- This nut locks the blades of a pocket feeler gauge. Bare, often oily fingers tighten and slacken it.
- Datum: its seat, the flat outer face of a stainless leg 12 mm wide, with a 4.6 mm hole on the axis. The leg ends 6 mm from the axis.
- It runs on a steel M4 x 0.7 screw that cannot turn. The 4 mm plain shank ends 0.04 mm above the seat, the thread starts at 0.74 mm and is full up to 4.44 mm, and the tip is at 5.14 mm.
- It must clamp on the leg and never run out of thread first.
- Finger torque up to 0.4 N m, giving 500 N of clamp.
- Room: 12 mm across, 5.5 mm high.
- The gauge is carried in a pocket.
- Yearly need: 100,000.

Oily fingers need grip, and the nut must seat before its thread runs out. A recess in the underside, 4.6 mm across and 1.1 mm deep, clears the plain shank. It starts the nut's thread 0.36 mm above the screw's, so only the leg stops the nut.

The body is 10.5 mm across, which keeps it within the leg, and 4.5 mm high. Less the recess and a 0.3 mm countersink, 3.1 mm of thread engages.

At 0.4 N m each of two opposed fingers pushes with 0.4/0.0105 = 38 N, so the rim has a straight knurl of 52 grooves, 0.25 mm deep, over nearly the full height. The top rim is rounded to 0.8 mm for the pocket, and the lower one has a 0.4 mm chamfer. The seat still has about 57 mm², or 9 MPa at 500 N.

Free-cutting C360 brass is turned, knurled, tapped and parted off from bar in one run, on a lathe with a second spindle for the parted end, then nickel plated.

The part in CadQuery (millimetres):

```python
"""Knurled nut."""

import cadquery as cq

THREAD = 4
NUT_D, NUT_H, RIM_R, NUT_CHAMFER = 10.5, 4.5, 0.8, 0.4
COUNTERSINK = 4.6
RECESS_D, RECESS_H = 4.6, 1.1  # clears the journal and the thread's run-out
TEETH, KNURL_DEPTH = 52, 0.25

nut = (
    cq.Workplane("XZ")
    .moveTo(0, RECESS_H)
    .lineTo(RECESS_D / 2, RECESS_H)
    .lineTo(RECESS_D / 2, 0)
    .lineTo(NUT_D / 2 - NUT_CHAMFER, 0)
    .lineTo(NUT_D / 2, NUT_CHAMFER)
    .lineTo(NUT_D / 2, NUT_H - RIM_R)
    .tangentArcPoint((NUT_D / 2 - RIM_R, NUT_H), relative=False)
    .lineTo(0, NUT_H)
    .close()
    .revolve(360, (0, 0), (0, 1))
    .faces(">Z")
    .workplane(origin=(0, 0, NUT_H))
    .cskHole(THREAD, COUNTERSINK, 90)
)

knurl = (
    cq.Workplane("XY")
    .polarArray(NUT_D / 2, 0, 360, TEETH)
    .polygon(4, 2 * KNURL_DEPTH)
    .extrude(NUT_H)
)

result = nut.cut(knurl)
```
